The front cover of a warehouse robot is a thin plastic shell, screwed at its sides. Two posts hold up its top near the front, where people lean on it during service.

What the post meets:
- below, a 6 mm steel floor plate with a countersunk hole for an M5 x 16 screw;
- above, 137.2 mm over the floor plate, the flat underside of a dimple in the cover, 15.5 mm across and 2.8 thick, with an M5 x 8 screw through it.

Allow for 500 N straight down. Wiring passes nearby, so edges must not cut. Two are fitted to each robot, 600 a year.

A plain round bar does this. The flat in the cover is 15.5 mm across, so 12 mm stands fully on it and still leaves 3.5 mm of wall round an M5 thread.

I use 6061 bar at its stock diameter, so the lathe only faces it to 137.2 mm, chamfers the edges and taps both ends. The length is the one size that matters: too long and the cover bulges, too short and the screw pulls its dimple down.

Both threads are 12 mm deep. The lower screw reaches 10 mm in, the upper about 5, which is enough for a plastic cover. Buckling is remote: π² × 70,000 × 1,018 / 137.2² is 37 kN, against 500 N. Aluminium needs no coating indoors.

The model, in CadQuery:

```python
"""Cover post."""

import math
import cadquery as cq

FLOOR_Z = 25
HOOD_Z = 175
WALL = 2.8
DIMPLE_DEEP = 4
BASE_T = 6
BASE_Z = FLOOR_Z + BASE_T
PITCH = {3: 0.5, 4: 0.7, 5: 0.8, 6: 1, 8: 1.25, 10: 1.5, 12: 1.75}
COVER_POST, POST_THREAD = (12, HOOD_Z - DIMPLE_DEEP - WALL - BASE_Z), 12


def tapped(m, z, depth):
    """Blind threads from the face at z; depth is negative downward."""
    drill = m - PITCH[m]
    thread_end = z + depth
    drill_end = thread_end + math.copysign(2.5 * PITCH[m], depth)
    tip = drill_end + math.copysign(0.182 * drill, depth)
    return (
        cq.Workplane("XZ")
        .polyline([
            (0, z),
            (m / 2, z),
            (m / 2, thread_end),
            (drill / 2, thread_end),
            (drill / 2, drill_end),
            (0, tip),
        ])
        .close()
        .revolve(360, (0, 0), (0, 1))
    )


diameter, length = COVER_POST

post = (
    cq.Workplane("XY")
    .circle(diameter / 2)
    .extrude(length)
    .faces("|Z")
    .edges()
    .chamfer(0.5)
    .cut(tapped(5, 0, POST_THREAD))
    .cut(tapped(5, length, -POST_THREAD))
)

result = post
```
